Inside a camera crane's lifting column, this post holds a fixed lead-screw nut 913 mm above the column's foot. At the bottom it fits over a 39.8 mm spigot, 30 mm high; at the top it takes the nut's 39.8 mm body, 36 mm long, under a 56 mm flange. A 24 mm screw with a 38 mm stop collar travels 406 mm inside it, and a ram with a 98 mm bore slides round it. It bears 5.5 kN downward, and about 70 N m of torque if the crank is forced at the end of travel. The column is dry inside, and 12 posts are needed a year.

The post is a plain strut with a clear bore, so stock cold-drawn seamless steel tube does the job: 50 × 5 mm, sawn to 913 mm and zinc-plated. Its 40 mm bore fits both spigots and lets the 38 mm collar pass. Welded or hot-finished tube won't do: its bore can be off by more than the 0.2 mm of play on the spigots. A drawn end that comes tight is eased with emery.

Strength is ample. The load makes 5,500 / 707 mm² = 8 MPa. Even as a free-standing post, fixed only at its foot, it would buckle near 110 kN.

Torque sets the fastening. Two opposite M6 screws cross the wall 15 mm from each end. At a 20 mm radius, 70 N m puts 1.75 kN on each, or 58 MPa of bearing pressure on the 5 mm wall. The 6.6 mm holes are the only machining besides the saw cuts, and the screw heads stay well inside the ram's bore.

The part in CadQuery (millimetres):

```python
"""Nut post. Heights count from the ground under the crane: the post stands on the column's foot at z = 302, and the nut's flange rests on it at z = 1215."""

import cadquery as cq

BEAM_TOP = 235
DECK_T = 12
DECK_TOP = BEAM_TOP + DECK_T
PLUG_H = 55
POST_TOP = 1215
CLEARANCE = {3: 3.4, 4: 4.5, 5: 5.5, 6: 6.6, 8: 9, 10: 11, 12: 13.5}

POST_SCREWS = [(0, DECK_TOP + PLUG_H + 15), (0, POST_TOP - 15)]


def pipe(d, wall, z0, z1):
    return cq.Workplane("XY").workplane(offset=z0).circle(d / 2).circle(d / 2 - wall).extrude(z1 - z0)


screw_holes = cq.Workplane("YZ").pushPoints(POST_SCREWS).circle(CLEARANCE[6] / 2).extrude(30, both=True)

result = pipe(50, 5, DECK_TOP + PLUG_H, POST_TOP).cut(screw_holes)
```
